On top of a medical stand's column sits a winch, which must be closed in against fingers, dust and cleaning fluid. Yearly need: 200.

Datum: top of the column's head plate, in the middle of its width, at the column's front face.

- Head plate: 10 mm thick; 302.8 mm wide from 200 mm behind the datum up to the column's front face, then only a tongue 110 mm wide, to 32 mm in front. M4 threads in both side edges, 5 mm below the top, 40 and 170 mm behind the datum.
- Winch: up to 123 mm high, and at that height 138 mm to the right; from 150 mm behind the datum to 25 mm in front; at 67 mm height a turning screw head reaches 145.4 mm to the right.
- In front, fixed screw heads reach 35.2 mm forward, 5 mm below the datum. Two flat bands leave downward there.
- It comes off upward for service, with the winch in place.
- It carries no load, but gets knocked in transport.

This is a large, light hood with no inner detail, so it is vacuum-formed from ABS over one simple tool. An injection mould of this size would not pay at 200 a year. ABS takes knocks, and the smooth skin wipes clean.

It is 312 mm wide, 248 mm deep and 152 mm high, with a 3 mm wall. The hood has about three times the area of its opening, so the sheet thins as it is drawn: 3 mm is the mean wall, and takes a sheet of about 9 mm. The walls lean 1.5° so that it leaves the tool. Inside, 8 mm remain above the winch and about 5 mm beside the turning screw head. The rounded edge passes the winch's upper right edge by 2.7 mm. In front it clears the fixed heads by about 3.5 mm.

The rim hangs 18 mm below the plate's top and so covers the plate's edge. There the inside leaves 1.13 mm a side at the plate's top edge and 1.39 mm at its lower one. It needs that much, as forming holds such a width only to about 1 mm either way: a hood of 310 mm would leave 0.13 mm and 0.39 mm, and might not go on. The screws draw the walls in. Four 4.5 mm holes in the side walls meet the threads, so the top has no openings and the hood lifts straight off.

The hood alone doesn't keep fingers out from below. In front of the column, an opening of about 97 x 38 mm stays on each side of the plate's tongue, and the turning drum lies within 50 mm of it. The head plate's designer is asked to close each with a 2 mm steel sheet, held on top of the plate by two M4 screws. It reaches from 59 to 150 mm beside the middle, and from 15 mm behind the column's front face to 37 mm in front. That leaves 4 mm open beside the tongue and about 2.5 mm or less at the hood. The sheets go on after the lift's guide blocks, which come down past the plate onto their rails, and before the winch. Until both are on, the winch isn't closed in and the stand must not be used.

The two upper side edges are rounded to 30 mm, the other outer edges to 6 mm.

The model, in FreeCAD:

```python
"""Cap. The origin lies in the rim's plane, 18 mm below the head plate's top; x points right, y up, z forward. COLUMN_TOP and CAP_Y are heights above the floor."""

import math
import FreeCAD as App
import Part
from FreeCAD import Vector

RIGHT = Vector(1, 0, 0)
CLEAR = {3: 3.4, 4: 4.5, 5: 5.5, 6: 6.6, 8: 9, 10: 11, 12: 13.5}
COLUMN_TOP = 1978
HEAD_T = 10
CAP_W, CAP_Y, CAP_Z, CAP_R, CAP_EDGE, CAP_WALL = 312, (1970, 2122), (-206, 42), 30, 6, 3  # the width leaves over 1 a side to the head plate, as forming holds it to 1 either way
CAP_DRAFT = 1.5
CAP_SCREW_Z = (-40, -170)

CAP_SCREW_Y = COLUMN_TOP + HEAD_T / 2 - CAP_Y[0]


def cap_body(wall=0, foot=0):
    top = CAP_Y[1] - CAP_Y[0] - wall
    slope = math.tan(math.radians(CAP_DRAFT))
    inset = wall + foot * slope
    top_inset = wall + top * slope
    body = Part.makeWedge(
        inset - CAP_W / 2, foot, CAP_Z[0] + inset,
        CAP_Z[0] + top_inset, top_inset - CAP_W / 2,
        CAP_W / 2 - inset, top, CAP_Z[1] - inset,
        CAP_Z[1] - top_inset, CAP_W / 2 - top_inset,
    )
    sides = [e for e in body.Edges if abs(e.CenterOfMass.y - top) < 0.01 and abs(e.CenterOfMass.x) > 1]
    body = body.makeFillet(CAP_R - wall, sides)
    ends = [f for f in body.Faces if isinstance(f.Surface, Part.Plane) and abs(f.normalAt(0, 0).z) > 0.99]
    return body.makeFillet(CAP_EDGE - wall, [e for f in ends for e in f.Edges if e.CenterOfMass.y > 1])


part = cap_body().cut(cap_body(CAP_WALL, -1))
for z in CAP_SCREW_Z:
    part = part.cut(Part.makeCylinder(CLEAR[4] / 2, CAP_W, Vector(-CAP_W / 2, CAP_SCREW_Y, z), RIGHT))

result = part
Part.show(result)
```
